Push rod of an electric cylinder, wet and dusty outside. Heights run forward from the face where it meets the drive nut.

- Nut: male thread 12 × 0.75, 7 long, ahead of a collar. Two air grooves of 1.2 mm radius, centred 7.4 mm off axis, open in the collar's face. The joint must not loosen.
- The lead screw, Ø8 with a Ø8.4 guide bush on its tip, reaches inside up to 129.5.
- A separate end piece seats at 140.6, with a plug threaded 9 × 0.5, 8.5 long.
- The rod slides in an 11.00 mm bush and through a wiper lip.
- Its rear part runs in a 14.5 mm bore (14.25 in the last 0.5 mm). At full stroke a lip, bore 11.4, lies at 10.4; a 2 mm soft washer and 0.2 mm of play come between.
- 315 N push or pull, 1 N m bending.
- 1,000 a year.

The screw has to enter the rod, so it is a tube: stainless 304, reamed, turned, threaded and ground. Starting from tube avoids drilling 130 mm deep into a bar.

The outside is 10.95 mm, 0.05 mm under the bush. The 8.5 mm bore guides the screw's tip and leaves 1.2 mm of wall. Bending of 1 N m gives 1,000 × 5.5 / 449 = 12 MPa. The smallest section in pull is the front thread, with 31 mm² left: 315 / 31 = 10 MPa. The weakest place is the head's front wall, 1.1 mm thick, because the socket's 12.2 mm relief is wider than the rod and the whole load bends this wall. Taken as a cantilever 1.6 mm long and 30.5 mm wide, round the middle of the rod's wall, it sees 6 × 315 × 1.6 / (30.5 × 1.1²) = 82 MPa; 304 yields at about 200 MPa.

A head, 13.8 mm across and 8.2 mm long, takes the nut's thread and can't pass the 11.4 mm lip, so the rod can't leave the cylinder. Its socket is 7.1 mm deep, so the rod seats on the nut's collar and not on the thread's end.

After tightening, two spots of the head's rim, 1.2 mm wide, are staked 0.7 mm into the nut's air grooves, wherever these have come to lie. That locks the joint without another part.

The part in OpenSCAD (millimetres):

```openscad
// Rod.

$fn = 96;
eps = 0.01;

BODY_L = 148.7;
ROD_PROUD = 10; // the end piece's shoulder beyond the cylinder's mouth, rod drawn in
EDGE = 0.3; // broken edges
NUT_THREAD = [12, 0.75];
END_THREAD = [9, 0.5];
DISC_Z = 1.4;
DISC_WEB = 1.5;
NUT_L = 14;
KEY_L = 7;
ROD_SIZE = 11;
ROD_D = ROD_SIZE - 0.05;
ROD_BORE = 8.5; // reamed: the screw's tip bush runs in it
PISTON_D = 13.8;
PISTON_WALL = 1.1;
SOCKET_L = NUT_L - KEY_L + 0.1; // the head stops at the lip, with the soft washer between
PISTON_L = SOCKET_L + PISTON_WALL;
SOCKET_RELIEF_D = 12.2;
SOCKET_RELIEF_W = 1.5;
// staked after tightening, wherever the nut's grooves have come to lie
STAKE_AT = 6.4;
STAKE_W = 1.2;
STAKE_H = 0.7;
FLATS_L = 5;
ROD_TAP = 10;
REAR_STOP_T = 3;
OVERTRAVEL = 0.2;
HOME_Z = DISC_Z + DISC_WEB + REAR_STOP_T + OVERTRAVEL;
ROD_L = BODY_L + ROD_PROUD - FLATS_L - HOME_Z - KEY_L; // a tube and an end piece in place of a gun-drilled bar

// A section through the z axis, from [diameter, height] points.
module half_section(points) {
    polygon([for (p = points) [p[0] / 2, p[1]]]);
}

// The rod before it is staked.
module rod_blank() {
    rotate_extrude()
        half_section([
            [NUT_THREAD[0], 0],
            [PISTON_D, 0],
            [PISTON_D, PISTON_L],
            [ROD_D, PISTON_L],
            [ROD_D, ROD_L],
            [END_THREAD[0], ROD_L],
            [END_THREAD[0], ROD_L - ROD_TAP],
            [ROD_BORE, ROD_L - ROD_TAP],
            [ROD_BORE, SOCKET_L + EDGE],
            [ROD_BORE + 2 * EDGE, SOCKET_L],
            [SOCKET_RELIEF_D, SOCKET_L],
            [SOCKET_RELIEF_D, SOCKET_L - SOCKET_RELIEF_W],
            [NUT_THREAD[0], SOCKET_L - SOCKET_RELIEF_W]
        ]);
}

module stakes() {
    translate([0, 0, -STAKE_H])
        linear_extrude(STAKE_H + eps)
            intersection() {
                difference() {
                    circle(d = PISTON_D);
                    circle(r = STAKE_AT);
                }
                square([STAKE_W, 2 * PISTON_D], center = true);
            }
}

union() {
    rod_blank();
    stakes();
}
```
